- Joins a gearmotor to the upright screw that lifts a robot's torso, and carries the screw's thrust: 400 N rated, 800 peak, mostly downward.
- Datum: underside of a 5 mm deck plate, on the screw's axis; depths run downward.
- Deck plate: an 18 mm hole on the axis, and M5 clearance holes at 0, 90, 180 and 270° on a 45 circle. The block hangs from it.
- Two angular contact bearings, 8 x 22 x 7, stacked from depth 0 to 14.
- Coupling: 18 diameter, from 14 to 46. Its M4 set screws, at 22 and 38, must be reachable from the side.
- Motor: 42 diameter, face at 52, pilot 25 x 2.5, four M4 threads 8 deep at 45° on a 32 circle.
- 40 a year.

Bearings, coupling and motor must share one axis, so a single turned piece holds all three. It is 6061 bar, 56 in diameter and 52 high, to match the motor's depth.

From the top, a 22 mm seat, 14 deep, takes both bearings. A 19 mm bore clears the coupling by 0.5 a side, and a 25.1 mm recess centres the motor. The step below the seat carries the thrust: 800 N on the ring between 22 and 19 mm is about 8 MPa. Upward, the deck plate's smaller hole keeps the bearings in.

The motor's screws drop in from above. Their 7.5 mm counterbores are 13 deep, so an M4 x 45 reaches 6 into the motor. Four M5 threads for the deck plate stand between them, turned by 45°.

Two 6 mm holes in the side let the set screws and their key through.

The part in build123d (millimetres):

```python
"""Lift bearing block. Z runs up from the floor the robot stands on; the deck plate's underside, the brief's datum, lies at z = 242."""

import math
from build123d import *

ADD = Mode.ADD
CUT = Mode.SUBTRACT
X = Vector(1, 0, 0)
Z = Vector(0, 0, 1)
CLEAR = {2: 2.4, 2.5: 2.9, 3: 3.4, 4: 4.5, 5: 5.5, 6: 6.6, 8: 9}  # clearance holes


def sin(a):
    return math.sin(math.radians(a))


def cos(a):
    return math.cos(math.radians(a))


def circle_of(pcd, angles):
    return [(pcd / 2 * cos(a), pcd / 2 * sin(a)) for a in angles]


def rods(d, starts, way, mode=ADD):
    """Round bosses or holes, each from its start along the vector way."""
    add([Solid.make_cylinder(d / 2, way.length, Plane(Vector(s), z_dir=way)) for s in starts], mode=mode)


def holes(d, starts, way):
    rods(d, starts, way, CUT)


def at_z(spots, z):
    return [(x, y, z) for x, y in spots]


def turn(profile, mode=ADD, plane=Plane.XZ):
    """Revolves (radius, height) corners about the plane's second axis; a third number rounds that corner."""
    revolve(outline(profile, plane), Axis(plane.origin, plane.y_dir), mode=mode)


def outline(points, plane=Plane.XY):
    with BuildSketch() as sketch:
        with BuildLine():
            Polyline(*[p[:2] for p in points], close=True)
        make_face()
        for p in points:
            if len(p) > 2:
                fillet(sketch.vertices().sort_by_distance((p[0], p[1], 0))[0], p[2])
    return plane * sketch.sketch.face()


DECK_PLATE_Z = 242
BLOCK_BOLTS = circle_of(45, (0, 90, 180, 270))
BLOCK_D, BLOCK_H, LIFT_MOTOR_BOLTS = 56, 52, circle_of(32, (45, 135, 225, 315))
BLOCK_FOOT = DECK_PLATE_Z - BLOCK_H
COUPLING_Z = BLOCK_FOOT + 6
SET_SCREW_ZS = (8, 24)

r, top = BLOCK_D / 2, DECK_PLATE_Z
with BuildPart() as part:
    turn([(11.3, top), (r - 0.5, top), (r, top - 0.5), (r, BLOCK_FOOT + 0.5), (r - 0.5, BLOCK_FOOT), (12.55, BLOCK_FOOT), (12.55, BLOCK_FOOT + 3), (9.5, BLOCK_FOOT + 3), (9.5, top - 14), (11, top - 14), (11, top - 0.3)])
    holes(5, at_z(BLOCK_BOLTS, top), Z * -12)
    holes(CLEAR[4], at_z(LIFT_MOTOR_BOLTS, top), Z * -BLOCK_H)
    holes(7.5, at_z(LIFT_MOTOR_BOLTS, top), Z * -13)
    holes(6, [(0, 0, COUPLING_Z + z) for z in SET_SCREW_ZS], X * r)  # for the set screws' key

result = part.part
```
